- Holds the end of a floor scrubber's suction hose under the inlet of its dirty-water tank. The tank swings up and away, and seals again each time it comes down.
- Datum: the inlet's axis and the tank's underside when down; x back, y sideways, z up.
- Seal: a foam ring, 62 mm outside and 12 mm thick, to be squeezed to 8 mm.
- Hose tube: 38 mm outside, 55 mm long, pointing down from the seal and joined for good.
- Support: two upright plates with inner faces at y ±144.5. M8 bolts at x -16 and 20, z -43.
- A rubber bung with a 20 mm neck snaps in from below at y -58 and stops the parked drain hose.
- Dirty water and detergent.
- 2,000 a year.

The seal sets the height. A 12 mm ring squeezed to 8 mm needs a flat face 8 mm below the tank, and the bracket has to bridge 289 mm between the two plates to put it there.

A U-shaped channel does this in one piece: a flat top, 64 mm wide, with a leg 50 mm high folded down at each end. The legs lie against the plates and have two 9 mm holes each, 35 mm below the top. The top carries the 62 mm ring, all but 1 mm at its front edge.

It is 4 mm stainless steel 304, because dirty water drips on it whenever the tank is lifted. It is laser cut and folded. The hose tube sits in a 38.3 mm hole and is welded, and passivating follows. A 20 mm hole beside it takes the bung, so the drain hose parks there without a bracket of its own.

The model, in FreeCAD:

```python
"""Inlet bracket. Its origin is on the inlet's axis at the bracket's top face, 8 mm below the tank's underside.

INLET and TOWER_NUTS are places in the whole machine.
"""

import FreeCAD as App
import Part
from FreeCAD import Vector

BAY_Y = 150
HOSE = 38
T = 4
LIP = 1.5
CLEAR = 9
INLET = (968, 0, 850)

TOWER_NUTS = [(952, 815), (988, 815)]  # x, z
PLUG = (0, -58)

leg = BAY_Y - LIP - 1.5 * T


def rounded_block(width, height, radius):
    """Block standing on z = -50, with its two long top edges rounded."""
    block = Part.makeBox(64, width, height, Vector(-30, -width / 2, -50))
    top = block.BoundBox.ZMax
    edges = [
        e
        for e in block.Edges
        if e.BoundBox.XLength > 1 and e.BoundBox.ZMin > top - 0.1
    ]
    return block.makeFillet(radius, edges)


# Bent sheet: the inner radius is T
inside = rounded_block(2 * leg - T, 50 - T, T)
p = rounded_block(2 * leg + T, 50, 2 * T).cut(inside)

# Screw holes through both legs
nuts = [
    Part.makeCylinder(
        CLEAR / 2,
        2 * BAY_Y,
        Vector(x - INLET[0], -BAY_Y, z - INLET[2]),
        Vector(0, 1, 0),
    )
    for x, z in TOWER_NUTS
]

# Holes for the hose and the plug
hose = Part.makeCylinder((HOSE + 0.3) / 2, 16, Vector(0, 0, -8))
plug = Part.makeCylinder(20 / 2, 16, Vector(*PLUG, -8))

result = p.cut(nuts + [hose, plug])
Part.show(result)
```
